This screw raises the crawler's camera: a small gear motor turns it and a bronze Tr12 x 3 nut runs along it. 150 a year.

Measure forward from the rear end of the nut's room. The nut covers 2 to 83 mm. Behind zero is a polymer bush with an 8 mm bore, 5.5 long, reaching from +1 to -4.5. In front are two 12 x 24 x 6 ball bearings, at 85.5 to 91.5 and 93.5 to 99.5, both held in the frame. The motor's 6 mm shaft has a flat at 5.5 and reaches back to 91. It may take torque, 0.8 N m, but no thrust.

Thrust comes both ways, 810 N at most. The worst bending is 350 N across the screw with the nut's centre at 21.5. It is greased, in a dry hull.

The bearings must take all the thrust, so I put a 15.6 mm collar, 1.9 wide, between them. Each one then works for one direction.

I turn the screw from 42CrMo4, 104.7 mm long. The Tr12 x 3 thread starts at 1.3 and runs to 86.5, so the nut never meets its run-out. The rear journal is 7.96 mm for the bush. At the worst point 350 N makes about 6 N m of bending, and on the 8.5 mm thread root that is 100 MPa, which this steel bears easily.

The front end has a broached socket for the flatted shaft, 0.06 mm over its size and 9 deep. The shaft enters 8.2 mm and keeps 0.8 free at its tip, so it slides and gets no thrust. Around it 3 mm of wall remain. A drilled hole runs 1.5 mm deeper, as room for the broach's chips.

The part in CadQuery (millimetres):

```python
"""Lead screw. It lies along Z, which points forward; the rear end of the nut's room, the brief's zero, is at z = -12.5 (FRAME_REAR)."""

import math
import cadquery as cq

FRAME_REAR = -12.5
FRAME_FRONT = 71.5
FRAME_END = 87
THRUST_Y, SCREW_COLLAR, LIFT_MOTOR_SHAFT, SOCKET_DEEP = (FRAME_FRONT + 1.5, FRAME_END - 6), 1.9, (6, 5.5), 9  # two 6901
JIG_POINT = math.tan(math.radians(31))  # height of a drill's point over its radius: 118 degrees


def polar(r, angle):
    return r * math.cos(angle), r * math.sin(angle)


def d_outline(d, flat):
    """The bore for a shaft with one flat, as the broach cuts it."""
    start = math.acos((flat - d / 2) / (d / 2))
    return [polar(d / 2, start + (2 * math.pi - 2 * start) * k / 16) for k in range(17)]


# Its collar lies between two bearings, one for each way of thrust; the motor's shaft slides in its end and takes none
(d, flat), start, collar, end = LIFT_MOTOR_SHAFT, FRAME_REAR + 1.3, THRUST_Y[0] + 6, FRAME_END - 0.3
screw = (
    cq.Workplane("XZ")
    .polyline([
        (0, FRAME_REAR - 5.5),
        (3.98 - 0.5, FRAME_REAR - 5.5),
        (3.98, FRAME_REAR - 5.5 + 0.5),
        (3.98, start),
        (6 - 1.6, start),
        (6, start + 1.6),
        (6, collar),
        (7.8, collar),
        (7.8, collar + SCREW_COLLAR),
        (6, collar + SCREW_COLLAR),
        (6, end - 0.4),
        (6 - 0.4, end),
        (0, end),
    ])
    .close()
    .revolve(360, (0, 0, 0), (0, 1, 0))  # Tr12 x 3
)

socket = (
    cq.Workplane("XY", origin=(0, 0, end))
    .polyline(d_outline(d + 0.06, flat + 0.06))
    .close()
    .extrude(-SOCKET_DEEP)
)

# room for the broach's chips
depth = SOCKET_DEEP + 1.5
drilled = (
    cq.Workplane("XZ", origin=((flat - d) / 2, 0, end))
    .polyline([(0, 0), (flat / 2, 0), (flat / 2, -depth), (0, -depth - flat / 2 * JIG_POINT)])
    .close()
    .revolve(360, (0, 0, 0), (0, 1, 0))
)

result = screw.cut(socket).cut(drilled)
```
